Inside the robot's head something has to hold the face display and a camera, and tie the head's frame together. Datum: the neck's axis at the top of that frame, y to the back, z up.

The frame is two separate cheeks whose level tops lie at z = 0. They have M3 threads at x = ±12, y = ±9. From x = ±25 outward, shelves of the head's shells lie on the same tops. The display is 100 × 56 mm, 16 mm deep and 55 g. Its back lies at y = −82, centred at z = 10. The camera is 88 × 18 mm, 18 mm deep, also 55 g, with its back at y = −82, centred at z = 49. Both are bonded on. Behind, the visor's foot stands at z = 2, over x ±10 and y 38 to 54. Two 2.9 mm screws come up into it at x = ±5, y = 46.

The head nods and gets knocked: allow 10 g. Yearly number: 200.

The supports lie in one level plane and one upright plane, so a single strip of sheet with one bend does it. I laser-cut it from 2 mm 5052-H32, which bends without cracking at a 2 mm inner radius.

The level part is 44 mm wide and bridges the two cheeks with four screws, which makes them one frame. It runs forward to y = −82 and turns up 60 mm, high enough to back the camera over its full height. At 10 g the two units pull with 11 N about 80 mm ahead of the front screws: 11 × 80 / (37 × 2² / 6) = 36 MPa across the screw holes.

Behind the cheeks the strip narrows to a 20 mm tail under the visor's foot. Its holes are plain, so the screws draw the visor down from below. All holes are cut with the outline and need no second operation.

The part in CadQuery (millimetres):

```python
"""Display carrier. Heights count from the floor under the standing robot: the brief's z = 0 is at 1576 here."""

import cadquery as cq

METRIC = {2: (0.4, 2.4, 3.8, 1.5), 2.5: (0.45, 2.9, 4.5, 2), 3: (0.5, 3.4, 5.5, 2.5), 4: (0.7, 4.5, 7, 3), 5: (0.8, 5.5, 8.5, 4), 6: (1, 6.6, 10, 5), 8: (1.25, 9, 13, 6)}
HEAD_YOKE = dict(inside=41.3, outside=45.3, top=1576, radius=4, gap=5)
CARRIER_SCREWS = ((-12, -9), (12, -9), (-12, 9), (12, 9))
CARRIER = dict(thickness=2, front=-82, back=16, half=22, top=1636, tail=(10, 54))
STAY_SCREWS = ((-5, 46), (5, 46))  # reached from below, through the nape

c, z = CARRIER, HEAD_YOKE["top"]
thickness, front, back = c["thickness"], c["front"], c["back"]
tail_half, tail_end = c["tail"]

carrier = (
    cq.Workplane("YZ")
    .polyline([
        (back, z),
        (front, z),
        (front, c["top"]),
        (front + thickness, c["top"]),
        (front + thickness, z + thickness),
        (back, z + thickness),
    ])
    .close()
    .extrude(c["half"], both=True)
    .edges(cq.selectors.NearestToPointSelector((0, front + thickness, z + thickness)))
    .fillet(thickness)
    .edges("<Y and <Z")
    .fillet(2 * thickness)
)

tail = (
    cq.Workplane("XY", origin=(0, tail_end / 2, z))
    .rect(2 * tail_half, tail_end)
    .extrude(thickness)
    .edges("|Z")
    .fillet(3)
)

screw_holes = (
    cq.Workplane("XY", origin=(0, 0, z))
    .pushPoints(CARRIER_SCREWS + STAY_SCREWS)
    .circle(METRIC[3][1] / 2)
    .extrude(thickness)
)

result = carrier.union(tail).cut(screw_holes)
```
